At the wrist of a wet wafer robot, a hub of 55 mm diameter turns at up to 240 degrees/s, and this part holds its 55 x 63 x 4 mm lip seal and keeps dilute chemicals out of the forearm. Heights count from the forearm's top face, where a 63 mm bore, free to 14 mm deep, must centre the part on the hub, and six M2 threads lie on a 68 mm circle; the hand turns above with its flat underside at 13.5 mm, apart from a groove 4.8 mm wide and 2 mm deep over the screw circle. The seal's drag is its only load, the joint with the forearm must be tight too, and the yearly need is 60.

The seal must run concentric with the hub, so the part centres itself by a 5 mm spigot, 0.04 mm smaller than the forearm's bore. An O-ring of 1.5 mm cord in a groove on that spigot seals the joint.

Everything is round, so it is turned from aluminium tube, and coated with fluoropolymer against the chemicals. A coat 0.025 mm thick adds 0.05 mm to the spigot's diameter, more than its 0.04 mm of play, so the sizes given here hold over the coat: before coating, the spigot is turned to 62.91 mm and the seal's seat to 63.05 mm.

The body is 72 mm across and 13 mm high, which leaves 0.5 mm under the hand. The seal sits in a 63 mm seat at the top, 4 mm deep. Below it the 57 mm bore clears the hub by 1 mm.

There is no room to sink the screws beside the seal: their 2.4 mm holes already leave only 1.3 mm of wall inside and 0.8 mm outside. The 2 mm heads therefore stand on top and run in the hand's groove with 0.5 mm to spare.

The model, in OpenSCAD:

```openscad
// Wrist collar. Carries the wrist's seal. Its spigot centres it in the forearm.
// Heights count from the floor of the robot's tub: the forearm's top face lies at z = 129.

$fn = 96;

CLEARANCE = 2.4;  // M2
FIT = 0.04;  // comes off every pilot
LEAD_IN = 0.5;
CORD_SQUEEZE = 0.25;  // of an O-ring's cord: its squeeze, and its groove's width
CORD_ROOM = 1.4;
LID_T = 3;
FORE_LID = 126;
COLLAR_TOP = 142;
COLLAR_D = 72;
COLLAR_PCD = 68;
COLLAR_RING = [60, 1.5];
COLLAR_BOTTOM = FORE_LID + LID_T;
COLLAR_SPIGOT = 5;
WRIST_BORE = 63;  // the wrist hub is lowered through this bore
SEAL_D = 63;
SEAL_W = 4;
HUB_GAP_D = 57;
eps = 0.01;

function along(a, b, distance) = a + (b - a) * distance / norm(b - a);

// The [radius, z] corners of a turned profile, given as [diameter, z] or [diameter, z, chamfer].
function contour(profile) =
    let (n = len(profile), corners = [for (p = profile) [p[0] / 2, p[1]]])
    [for (k = [0 : n - 1])
        each len(profile[k]) == 3
            ? [along(corners[k], corners[(k + n - 1) % n], profile[k][2]),
               along(corners[k], corners[(k + 1) % n], profile[k][2])]
            : [corners[k]]];

function groove_depth(ring) = ring[1] * (1 - CORD_SQUEEZE);

// An O-ring's groove in a spigot, as [diameter, bottom, top].
function spigot_groove(ring, bore, top) =
    [bore - 2 * groove_depth(ring), top - CORD_ROOM * ring[1], top];

module bolt_circle(pcd, count, start = 0) {
    for (k = [0 : count - 1])
        rotate(start + 360 * k / count)
            translate([pcd / 2, 0, 0])
                children();
}

module turn(profile) {
    rotate_extrude()
        polygon(contour(profile));
}

module groove(diameter, z0, z1) {
    translate([0, 0, z0])
        linear_extrude(z1 - z0)
            difference() {
                circle(d = diameter + 5);
                circle(d = diameter);
            }
}

COLLAR_FOOT = COLLAR_BOTTOM - COLLAR_SPIGOT;
WRIST_COLLAR = [
    [HUB_GAP_D, COLLAR_FOOT, 0.3],
    [WRIST_BORE - FIT, COLLAR_FOOT, LEAD_IN],
    [WRIST_BORE - FIT, COLLAR_BOTTOM],
    [COLLAR_D, COLLAR_BOTTOM, 0.3],
    [COLLAR_D, COLLAR_TOP, 0.3],
    [SEAL_D, COLLAR_TOP, LEAD_IN],
    [SEAL_D, COLLAR_TOP - SEAL_W],
    [HUB_GAP_D, COLLAR_TOP - SEAL_W]
];
COLLAR_GROOVE = spigot_groove(COLLAR_RING, WRIST_BORE, COLLAR_BOTTOM - 1.2);

module collar() {
    difference() {
        turn(WRIST_COLLAR);
        groove(COLLAR_GROOVE[0], COLLAR_GROOVE[1], COLLAR_GROOVE[2]);
        bolt_circle(COLLAR_PCD, 6, 30)
            translate([0, 0, COLLAR_BOTTOM - eps])
                cylinder(d = CLEARANCE, h = COLLAR_TOP - COLLAR_BOTTOM + 2 * eps);
    }
}

collar();
```
